This part is both the hinge and the return spring of a release latch in a plug-in power supply. y runs inward from the module's face, z up from its underside.

Requirements:
- It lies on the inner face of the case's right wall, which has seats for 3 mm rivets at y = 53 and 63, z = 30.6.
- The latch has a stiff flange, y = 18.5 to 35, with 3 mm rivet holes at y = 22.5 and 31, z = 32.5. It lies on the side away from the wall.
- The thumb pushes at y = -23, away from the wall. The catch at y = 6.2 must move 2.4 mm with 5 to 15 N, and a stop ends its travel at 3.5 mm.
- At rest the latch must be held outward without rattle.
- Nothing may stand between the latch's flange and the wall except this part.
- Air up to 70 °C.
- 200,000 a year.

With the flange and the wall both flat and close together, a flat leaf does the work without a pin. It is spring steel 301, 0.8 thick, 13 wide and 49.5 long, blanked in a progressive die and tumbled to take the burr off its edges.

Only the 18 mm between the flange's end and the rivet at y = 53 bends. The part is drawn flat, as it sits when fitted. A slight set toward the wall, 1.5°, presses its free end on the wall and takes about 2 N at the thumb to lift. The catch has then moved 2.4 mm at about 7.6 N and reaches the stop at about 10 N.

The worst place is the rivet hole at y = 53: 10 N x 76 mm = 760 N mm. The remaining 9.9 x 0.8 section has 1.06 mm³, so it sees 720 MPa. Hard-rolled 301 takes that; soft stainless would stay bent.

The two latch rivets are countersunk into the leaf, so it can lie flat on the wall.

The part in CadQuery (millimetres):

```python
"""Latch spring."""

import cadquery as cq

W = 68.5
T = 0.8  # the case's wall
SINK_DEPTH = 0.55
RIVET_HEAD = 4.2
RIVET_HOLE = 3.1
SPRING_T = 0.8
SPRING_Z = 30.6
SPRING_RIVETS = [(53, SPRING_Z), (63, SPRING_Z)]
SPRING_Y = (18.5, 68)
SPRING_W = 13
LATCH_RIVETS = [(22.5, 32.5), (31, 32.5)]


spring = (
    cq.Workplane("YZ", origin=(W - T, sum(SPRING_Y) / 2, SPRING_Z))
    .rect(SPRING_Y[1] - SPRING_Y[0], SPRING_W)
    .extrude(-SPRING_T)
    .edges("|X")
    .fillet(2)
    .faces(">X")
    .workplane(origin=(0, 0, 0))
    .pushPoints(SPRING_RIVETS)
    .hole(RIVET_HOLE)
    .faces(">X")
    .workplane(origin=(0, 0, 0))
    .pushPoints(LATCH_RIVETS)
    .cskHole(RIVET_HEAD - 2 * SINK_DEPTH, RIVET_HEAD, 90)
)

result = spring
```
